This is the middle section of a small servo's 40 x 20 mm body, clamped between a lower cover that ends 6.3 mm above the servo's underside and an upper cover that starts at 20.3 mm. With x measured from the body's middle, it surrounds a 16.94 mm motor can at x = -9.8 and must carry away about 1.6 W. A gear deck of 37.7 x 18 mm rests at height 19.3 mm, and a potentiometer 9.6 mm long and 16.2 mm wide hangs below it at x = 10. A circuit board 17.7 mm wide lies from x = 0.3 to 12.8, with a 9.8 mm tongue on to 17.3, its top at 6.9 mm. A rubber grommet needs a 6.4 x 3.2 mm notch at the lower edge of the +x end, and four 2 mm screws pass at x = ±17.4, y = ±7.4. The lower cover is located by four round lugs, 1.7 mm thick and 1.2 mm high, which enter corners of this section at x = -1.75 and 14.1, y = ±7.35. We need 12,000 a year.

Heat settles the material: aluminium 6063-T6, which also extrudes well. Nearly everything runs straight through from bottom to top, so one extruded section gives the shape, sawn and milled to 14 mm.

- The motor seat is bored to 17 mm, only 0.03 mm clear all round, so heat crosses a thin gap. A 1.4 mm ring closes it toward the potentiometer.
- The screw channels are 2.3 mm wide and open inward through 1.4 mm slits. Closed channels would need thin, weak cores in the die.
- The room beside the motor is 16.7 mm wide, which clears the potentiometer by 0.25 mm a side.
- Milling adds what the section cannot give: a nest of 38.2 x 18.2 mm, 1 mm deep, for the deck; a 0.6 mm recess for the board; and the grommet's notch.
- Nest and motor seat have 0.3 mm lead-ins for assembly.

Anodising protects the surface.

CAD program (CadQuery, mm):

```python
"""Centre case."""

from math import sqrt
import cadquery as cq

length = 40
width = 20
corner_r = 1
seam_low, seam_high = 6.3, 20.3
screw_x = 17.4
screw_y = 7.4
screws = [(i * screw_x, j * screw_y) for i in (1, -1) for j in (1, -1)]
lead_in = 0.3
stage_1 = (0.3, 12, 48, 0.3)
stage_4 = (0.4, 14, 40, 0.3)
output_x = 10
middle_x = output_x - stage_4[0] * (stage_4[1] + stage_4[2]) / 2
motor_x = middle_x - stage_1[0] * (stage_1[1] + stage_1[2]) / 2
nest_l, nest_w, nest_r, nest_depth = 38.2, 18.2, 1.6, 1
deck_low = seam_high - nest_depth
lug_r = 1
seat_d, ring_wall, void_l, void_w, port_r, port_slit, port_pad_r = 17, 1.4, 37.2, 16.7, 1.15, 1.4, 2.3
lug_y = void_w / 2 - lug_r
lug_xs = (motor_x + sqrt((seat_d / 2 + ring_wall + lug_r) ** 2 - lug_y ** 2), screw_x - port_pad_r - lug_r)
board_x = (0.3, 17.3)
board_w = 17.7
tongue_x = 12.8
board_r = 1.5
recess_depth, recess_play = 0.6, 0.1
recess_x, recess_size = (board_x[0] + tongue_x) / 2, (tongue_x - board_x[0] + 2 * recess_play, board_w + 2 * recess_play)
notch_w = 6.4
notch_h = 3.2


def turned(points, x=0):
    """A body of revolution about z from its (radius, height) outline."""
    return cq.Workplane("XZ").polyline(points).close().revolve(360, (0, 0), (0, 1)).translate((x, 0, 0))


def nest(x, size, r, mouth, floor):
    """A pocket with round corners and a lead-in at its mouth."""
    way = 1 if floor > mouth else -1
    outlines = [
        cq.Sketch()
        .rect(size[0] + 2 * wider, size[1] + 2 * wider)
        .vertices()
        .fillet(r + wider)
        .reset()
        .moved(cq.Location(cq.Vector(x, 0, z)))
        for z, wider in ((mouth, lead_in), (mouth + way * lead_in, 0), (floor, 0))
    ]
    return cq.Workplane("XY").placeSketch(*outlines).loft(ruled=True)


def case_section(seat):
    """The extruded section: motor seat, a room for board and potentiometer, and four open screw channels."""
    height = seam_high - seam_low
    ring_r, end_x, port_y = seat_d / 2 + ring_wall, void_l / 2, screw_y - port_pad_r
    on_ring = ring_r / (ring_r + lug_r)
    base = (0, 0, seam_low)
    void = (
        cq.Workplane("XY", origin=base)
        .moveTo(motor_x + ring_r, 0)
        .radiusArc((motor_x + on_ring * (lug_xs[0] - motor_x), on_ring * lug_y), -ring_r)
        .radiusArc((lug_xs[0], void_w / 2), lug_r)
        .lineTo(lug_xs[1], void_w / 2)
        .radiusArc((screw_x - port_pad_r, lug_y), lug_r)
        .radiusArc((screw_x, port_y), -(lug_y - port_y))
        .lineTo(end_x - 0.4, port_y)
        .radiusArc((end_x, port_y - 0.4), 0.4)
        .lineTo(end_x, 0)
        .mirrorX()
        .extrude(height)
    )
    body = (
        cq.Workplane("XY", origin=base)
        .rect(length, width)
        .extrude(height)
        .edges("|Z")
        .fillet(corner_r)
        .cut(void)
        .cut(cq.Workplane("XY", origin=(motor_x, 0, seam_low)).circle(seat / 2).extrude(height))
        .cut(cq.Workplane("XY", origin=base).pushPoints(screws).circle(port_r).extrude(height))
    )
    for x, y in screws:
        slit = (
            cq.Workplane("XY", origin=(x, y, seam_low))
            .transformed(rotate=(0, 0, 45 if x * y > 0 else -45))
            .center(-1.5 * x / screw_x, 0)
            .rect(3, port_slit)
            .extrude(height)
        )
        body = body.cut(slit)
    return body


# Nest for the gear deck, lead-in for the motor, recess for the board and notch for the grommet
case = (
    case_section(seat_d)
    .cut(nest(0, (nest_l, nest_w), nest_r, seam_high, deck_low))
    .cut(turned([(0, deck_low - 2 * lead_in), (seat_d / 2 - lead_in, deck_low - 2 * lead_in), (seat_d / 2 + lead_in, deck_low), (0, deck_low)], motor_x))
    .cut(nest(recess_x, recess_size, board_r + recess_play, seam_low, seam_low + recess_depth))
    .cut(cq.Workplane("XY", origin=(length / 2, 0, seam_low)).box(4, notch_w, notch_h, centered=(True, True, False)))
)

result = case
```
